Below a robot's knee servo, this fork carries the ankle. Datum: the ankle pitch axis; z up, x along the axis.

- Above: the knee servo's holder has a flat underside at z = 52.5, with two M2 threads at x = -4.5, 5.5 ahead of and behind the axis. On the other leg they are at x = +4.5.
- At the ankle: a servo horn and an idler disc, 31 mm over their faces, with 7.8 mm pilots and M2 threads on a 13.5 mm circle at 45°. The disc has only the lower two.
- Between them a block of two servos pitches ±60°. Its corner swings at 46 mm radius.
- Cables cross under the fork's ends, so it must stay within 11 mm of the axis there.
- Stall torque at the ankle: 0.7 N m.
- One part for both legs, 200 a year.

A plain U of 1.5 mm 5052-H32, laser-cut and bent, fits the space. Its web lies against the holder with its lower face 51 mm above the ankle axis. The screw heads take 1.6 mm of that, and the swinging block still clears them by 3.3 mm.

The side plates are 20 mm wide and end in a 10 mm radius about the ankle axis, so the clearance to the cables is the same at every angle. Pilot and countersunk holes are alike on both sides. Turned by 180°, the part brings its two off-centre web holes to the other leg's threads.

The web is the weak section, because the horn-side plate twists it between bend and screws: 700 / (20 × 1.5² / 3) = 47 MPa, about half of the alloy's yield in shear.

The part in build123d (millimetres):

```python
"""Shin. Origin: the knee axis."""

import math
from build123d import *

AXES = {"x": (1, 0, 0), "y": (0, 1, 0), "z": (0, 0, 1)}
DOWN = (0, 0, -1)
BOTH = (-1, 1)
T = 1.5  # brackets; the inside radius of every bend is one thickness
M2_CLEAR = 2.4
M2_SINK = 4.5
HORN_FACE = 15.5
HORN_PCD = 13.5
PILOT_D = 8
HORN_HOLE = HORN_PCD / 2 * math.sin(math.radians(45))
HORN_HOLES = [(x * HORN_HOLE, y * HORN_HOLE) for y in (1, -1) for x in (1, -1)]
HOLD_IN = 28
HOLD_OUT = HOLD_IN + T
FORK = HORN_FACE + T  # half the outside of a fork
LIMB = 10  # half the depth of the shin, front to back
SHIN = 82
SHIN_SCREWS = [(-4.5, -5.5), (-4.5, 5.5)]


def plane(axis, at):
    """The plane square to an axis. Sketches on it read (y, z), (x, z) or (x, y)."""
    return {"x": Plane.YZ.offset(at), "y": Plane.XZ.offset(-at), "z": Plane.XY.offset(at)}[axis]


def outline(points):
    """A polygon; a third number rounds that corner."""
    with BuildSketch() as sketch:
        Polygon(*[p[:2] for p in points], align=None)
        for u, v, radius in [p for p in points if len(p) == 3 and p[2]]:
            fillet(sketch.vertices().sort_by_distance((u, v, 0))[0], radius)
    return sketch.sketch


def rect(u0, u1, v0, v1, radius=0):
    return outline([(u0, v0, radius), (u1, v0, radius), (u1, v1, radius), (u0, v1, radius)])


def tongue(half, root, centre):
    """A strip from root to a round end about centre."""
    with BuildSketch() as sketch:
        add(rect(-half, half, root, centre))
        with Locations((0, centre)):
            Circle(half)
    return sketch.sketch


def wall(axis, start, end, shape, mode=Mode.ADD):
    """Extrudes a sketch along an axis."""
    with BuildSketch(plane(axis, start)) as sketch:
        add(shape)
    extrude(sketch.sketch, amount=end - start, dir=AXES[axis], mode=mode)


def bend(corner, one, other, length, t=T):
    """A right-angle bend. The two walls run from its sharp outside corner, and begin 2 t from it."""
    one, other = Vector(one), Vector(other)
    with BuildSketch(Plane(Vector(corner) + (one + other) * 2 * t, x_dir=-one, z_dir=one.cross(other))) as section:
        Circle(2 * t)
        Circle(t, mode=Mode.SUBTRACT)
        Rectangle(2 * t, 2 * t, align=Align.MIN, mode=Mode.INTERSECT)
    extrude(section.sketch, amount=length / 2, both=True)


def point(axis, at, spot):
    u, v = spot
    return {"x": (at, u, v), "y": (u, at, v), "z": (u, v, at)}[axis]


def holes(axis, start, end, spots, d, sunk=False):
    """Holes from start to end along an axis, countersunk for M2 at start if sunk."""
    out = Vector(AXES[axis]) * math.copysign(1, start - end)
    with Locations(*[Plane(point(axis, start, spot), z_dir=out).location for spot in spots]):
        Cylinder(d / 2, abs(end - start), align=(Align.CENTER, Align.CENTER, Align.MAX), mode=Mode.SUBTRACT)
        if sunk:
            Cone(d / 2, M2_SINK / 2, (M2_SINK - d) / 2, align=(Align.CENTER, Align.CENTER, Align.MAX), mode=Mode.SUBTRACT)


def horn_seat(axis, start, end, centre=(0, 0), toward=None):
    """Pilot hole and countersunk holes for a horn or idler disc: all four, or the two that lie toward +v or -v."""
    holes(axis, start, end, [centre], PILOT_D)
    holes(axis, start, end, [(centre[0] + u, centre[1] + v) for u, v in HORN_HOLES if not toward or v * toward > 0], M2_CLEAR, sunk=True)


with BuildPart() as shin:
    wall("z", -HOLD_OUT - T, -HOLD_OUT, rect(2 * T - FORK, FORK - 2 * T, -LIMB, LIMB))
    holes("z", -HOLD_OUT, -HOLD_OUT - T, SHIN_SCREWS, M2_CLEAR)
    for s in BOTH:
        bend((s * FORK, 0, -HOLD_OUT), (-s, 0, 0), DOWN, 2 * LIMB)
        wall("x", s * HORN_FACE, s * FORK, tongue(LIMB, -HOLD_OUT - 2 * T, -SHIN))
        horn_seat("x", s * FORK, s * HORN_FACE, (0, -SHIN), toward=-1)

result = shin.part
```
